This gear passes the drive to a toy robot's legs, and has to let go when a child holds them. 200,000 a year.

Heights in mm from its lower face; module 0.5, 20°.
- Steel shaft, 3.0 in diameter. The gear must be able to turn on it.
- A disc fixed to the shaft lies against the lower face. It is 8.4 across, with four radial grooves at 90°, open at the rim, V-shaped at 45° and 0.59 deep.
- A coil spring, 4.2 outside, presses on the upper face with 4 N, and with 1.7 N more for each mm that the gear rises.
- Mating gear: 35 teeth, shift +0.2, axis 16.25 away, from 0 to 2.0. It slides up out of mesh and comes down into it again while turning. It must be free before it has risen 1.7, when another lock opens.
- The drive slips between 15 and 30 mN m.
- Greased.

The axis distance and the 35-tooth mate call for 30 teeth, with a shift of -0.2 to balance the mate's. The gear is 1.5 mm thick in the middle, where the spring presses, but its teeth end at 1.1. Teeth up to 1.5 would free the mate before the other lock opens at 1.7 only while the clutch is seated. When it slips, the gear rides up by 0.55, and the mate would be free only after 2.05, which is 0.35 too late. Teeth that end at 1.1 reach 1.65 at most. The upper ends of the teeth run out to a ridge over 0.25 mm, so that the mate finds its way in while turning.

The lower face carries four ridges, 0.55 high with 45° flanks, which sit in the disc's grooves. They reach from 1.9 to 3.3 mm radius. Ridges and grooves have parallel sides, so when the gear turns against the disc they bear at the ridges' outer ends, at 3.3 mm. As they ride out, the gear has risen 0.55 and the spring presses with 4 + 0.55 x 1.7 = 4.9 N. With a friction of 0.2, that takes 4.9 x 3.3 x 1.5 = 24 mN m. Friction under the spring brings it to about 26, between the 15 and 30 allowed. Ridges out to 4 mm would take 4.9 x 4 x 1.5 = 29 mN m, and about 31 with the friction under the spring, which is too much.

It is moulded in acetal for low, steady friction and wear when it slips. The bore is 3.12, loose on the shaft.

The model, in FreeCAD:

```python
"""Walk gear, drawn upside down: z = 0 is its upper face, and the ridges of its lower face point up."""

import math
import FreeCAD as App
import Part
from FreeCAD import Vector


def polar(r, degrees, z=0):
    return Vector(r * math.cos(math.radians(degrees)), r * math.sin(math.radians(degrees)), z)


def peg(d, z0, z1, draft=0.6):
    """Round, d across at z0, and widening toward z1 by the draft."""
    length = z1 - z0
    return Part.makeCone(d / 2, d / 2 + length * math.tan(math.radians(draft)), length, Vector(0, 0, z0))


MODULE, PRESSURE, BACKLASH, POINT = 0.5, 20, 0.07, 0.25  # teeth that slide into mesh have pointed ends
WALK_T = 30
SHIFT_SHIFT = 0.2
STEP_D = 3
RUN = 0.12
SHIFT_Z = (10.6, 12.6)
WALK_Z = (SHIFT_Z[0], 12.1)
TEETH_TOP, MIDDLE_D = 1.1, 6  # the teeth end early, to free the mate in time even while the clutch slips; the middle carries the spring


def tooth_ring(count, shift, z, thin=1):
    """The outline of an involute spur gear, with a tooth on +x; thin: what is left of each tooth's thickness."""
    pitch, angle = MODULE * count / 2, math.radians(PRESSURE)
    base = pitch * math.cos(angle)
    root = pitch - MODULE * (1.25 - shift)
    tip = pitch + MODULE * (0.9 + shift) - POINT * (1 - thin)

    def involute(a):
        return math.tan(a) - a

    def half(r):
        at_pitch = (math.pi / 2 + 2 * shift * math.tan(angle) - BACKLASH / MODULE) / count
        return thin * math.degrees(at_pitch + involute(angle) - involute(math.acos(min(base / r, 1))))

    edges = []
    for k in range(count):
        at = 360 * k / count
        up, down = ([polar(r, at + s * half(r), z) for r in (root, (root + tip) / 2, tip)] for s in (-1, 1))
        edges += [
            Part.Arc(up[0], up[1], up[2]).toShape(),
            Part.LineSegment(up[2], down[2]).toShape(),
            Part.Arc(down[2], down[1], down[0]).toShape(),
            Part.LineSegment(down[0], polar(root, at + 360 / count - half(root), z)).toShape(),
        ]
    return Part.Wire(edges)


def teeth(count, shift, z0, z1):
    """A spur gear; its teeth run out to a ridge at z0."""
    low = z0 + POINT
    body = Part.Face(tooth_ring(count, shift, low)).extrude(Vector(0, 0, z1 - low))
    end = Part.makeLoft([tooth_ring(count, shift, low), tooth_ring(count, shift, z0, 0.25)], True, True)
    return [body, end]


def dogs(z):
    """The slip clutch's four ridges. They bear at their outer ends, whose radius sets the torque."""
    outline = [(-0.9, z - 0.2), (0.9, z - 0.2), (0.15, z + 0.55), (-0.15, z + 0.55)]
    points = [Vector(1.9, y, h) for y, h in outline]
    ridge = Part.Face(Part.makePolygon(points + [points[0]])).extrude(Vector(3.3 - 1.9, 0, 0))
    return [ridge.rotated(Vector(0, 0, 0), Vector(0, 0, 1), a) for a in (0, 90, 180, 270)]


count = WALK_T
high = WALK_Z[1] - WALK_Z[0]
step = high - TEETH_TOP  # from the upper face to the teeth

body, end = teeth(count, -SHIFT_SHIFT, step, high)
gear = body.multiFuse([end, peg(MIDDLE_D, 0, step + 0.5), *dogs(high)])
gear = gear.cut(Part.makeCylinder((STEP_D + RUN) / 2, 60, Vector(0, 0, -30)))

result = gear.removeSplitter()
Part.show(result)
```
